- Closes the chamber of a food pump and comes off for every inspection, by hand, with one spanner.
- Datum: centre of the case's front face, Y up.
- Case outline: 124 mm wide, 186 mm high, top and bottom arched to 95 mm radius.
- Four M10 studs at (±51.5, ±64.5) stand 22 mm out; dome nuts take up to 12 mm of thread.
- An O-ring in the case seals against the cover. The area inside it is 91 mm wide and 155 mm high, round-ended.
- 8 bar inside gives about 10 kN.
- Two rotors turn 0.15 mm behind the cover; bowing adds leakage past them.
- Milk, syrup, 80 °C caustic. 300 a year.

Since the O-ring and its groove belong to the case, the cover can be a plain flat plate with nothing to trap product. It is 316L, 12.5 mm thick, milled to the case's outline and ground on the sealing face.

Stiffness sets the thickness. Between the upper and lower studs, half the load on each side gives 5,000 N × (64.5 − 35) mm, about 148 N m. On a section 124 mm wide that is 46 MPa and bows the plate roughly 0.06 mm. An 8 mm plate would bow nearly four times as far, more than the rotors' whole gap.

The studs also cap it: 12.5 mm leaves 9.5 mm of stud for each nut. Four 11 mm holes let the cover slide off straight. The outline has a 0.3 mm chamfer on both faces, because hands lift it at every inspection.

The model, in FreeCAD:

```python
"""Front cover."""

import math

import FreeCAD as App
import Part
from FreeCAD import Vector

EDGE = 0.3
CLEAR = {4: 4.5, 6: 6.6, 8: 9, 10: 11}  # ISO 273
CASE_W = 124
CASE_H = 186
ARCH_R = 95
COVER_T = 12.5
STUDS = [(x, y) for x in (-51.5, 51.5) for y in (-64.5, 64.5)]


def arched():
    """The outline of cover and case."""
    x = CASE_W / 2
    top = CASE_H / 2
    y = math.sqrt(ARCH_R**2 - x**2) - (ARCH_R - top)  # where arch meets side
    return Part.Face(Part.Wire([
        Part.Arc(Vector(x, y, 0), Vector(0, top, 0), Vector(-x, y, 0)).toShape(),
        Part.LineSegment(Vector(-x, y, 0), Vector(-x, -y, 0)).toShape(),
        Part.Arc(Vector(-x, -y, 0), Vector(0, -top, 0), Vector(x, -y, 0)).toShape(),
        Part.LineSegment(Vector(x, -y, 0), Vector(x, y, 0)).toShape(),
    ]))


cover = arched().extrude(Vector(0, 0, COVER_T))
# all edges of the front and back faces; the upright ones are centred at mid-height
rims = [e for e in cover.Edges if abs(e.CenterOfMass.z - COVER_T / 2) > COVER_T / 4]
cover = cover.makeChamfer(EDGE, rims)
cover = cover.cut([
    Part.makeCylinder(CLEAR[10] / 2, COVER_T + 2, Vector(x, y, -1)) for x, y in STUDS
])

result = cover
Part.show(result)
```
